This piece closes the latch of a server's front cover from behind and forms the rear track for its slider; 20,000 are needed a year. Taking x from the lock's axis toward the cover's end and y up, four plastic bosses, 5.8 mm across, for 2.9 mm screws stand at x 5.6 and 28.5, y ±21. The slider's arms, 11.2 mm wide at y ±33, sweep from x −5.2 to 26, and a thumb's 100 N on the locked button presses each arm's inner end back with about 35 N. A lug, 5 x 10 mm, passes through and sweeps x 10.2 to 20.2. The M12 lock body also passes through, its flats 10.4 mm apart across x, and must be kept from turning if the key is forced. The walls around leave room to x 33.5 and y ±41.

A flat plate does all of this if it is stiff, thin and hard enough to hold the lock's flats. Steel is, and galvanised strip needs no later plating. One compound die pierces and blanks it from 0.91 mm stock.

At 44 x 78 mm it runs from x −11 to 33 and to y ±39, so it backs the arms over their full width and stroke.

- **Lock hole:** 10.6 mm across the flats, so only 0.1 mm a side is free before steel takes a forced turn.
- **Window:** 12 x 12 mm, which clears the moving lug by 1 mm all round.
- **Screw holes:** 3.3 mm, over the four bosses.

The arms press beyond the line of the screws, so the plate's bending there under 35 N needs a test.

The part in FreeCAD (millimetres):

```python
"""Latch cover.

The origin is the middle of the plate's rear face, at x 11 from the lock's axis; z points forward, to the slider.
LOCK_X, COVER_X and the other places along x are measured from the middle of the server's front cover.
"""

import FreeCAD as App
import Part
from FreeCAD import Vector

RIB_TIP = 0.9
LOCK_X = 180
LOCK_D = 12
LOCK_FLATS = 10.4
CAM_REACH = 15
CAM_GAP = 0.2
STROKE = 5
LUG_W = 10
LUG_L = 5
SLIDER_X0 = LOCK_X + CAM_REACH + CAM_GAP
SPRING_X = 186
COVER_T = 0.91
COVER_X = 191
COVER_L = 44
COVER_H = 78
COVER_R = 3
KEY_HOLE = (LOCK_FLATS + 0.2, LOCK_D + 0.4, 2)
WINDOW, WINDOW_X = (LUG_L + STROKE + 2, LUG_W + 2, 1), SLIDER_X0 + (LUG_L - STROKE) / 2
BOSS_XS = (SPRING_X - RIB_TIP / 2, 208.5)
BOSS_Y = 21
SCREW_HOLE = 3.3
BOSSES = [(x, y) for x in BOSS_XS for y in (BOSS_Y, -BOSS_Y)]


def rounded_plate(x, length, width, radius):
    """A plate of the cover's thickness, centred on (x, 0), with rounded corners."""
    plate = Part.makeBox(length, width, COVER_T, Vector(x - length / 2, -width / 2, 0))
    corners = [e for e in plate.Edges if abs(e.tangentAt(e.FirstParameter).z) > 0.9]
    return plate.makeFillet(radius, corners)


# It keys the lock's flats against a forced turn, and the slider's lug passes through its window
cover = rounded_plate(0, COVER_L, COVER_H, COVER_R)
for x, (length, width, radius) in ((LOCK_X, KEY_HOLE), (WINDOW_X, WINDOW)):
    cover = cover.cut(rounded_plate(x - COVER_X, length, width, radius))
for x, y in BOSSES:
    cover = cover.cut(Part.makeCylinder(SCREW_HOLE / 2, COVER_T, Vector(x - COVER_X, y, 0)))

result = cover
Part.show(result)
```
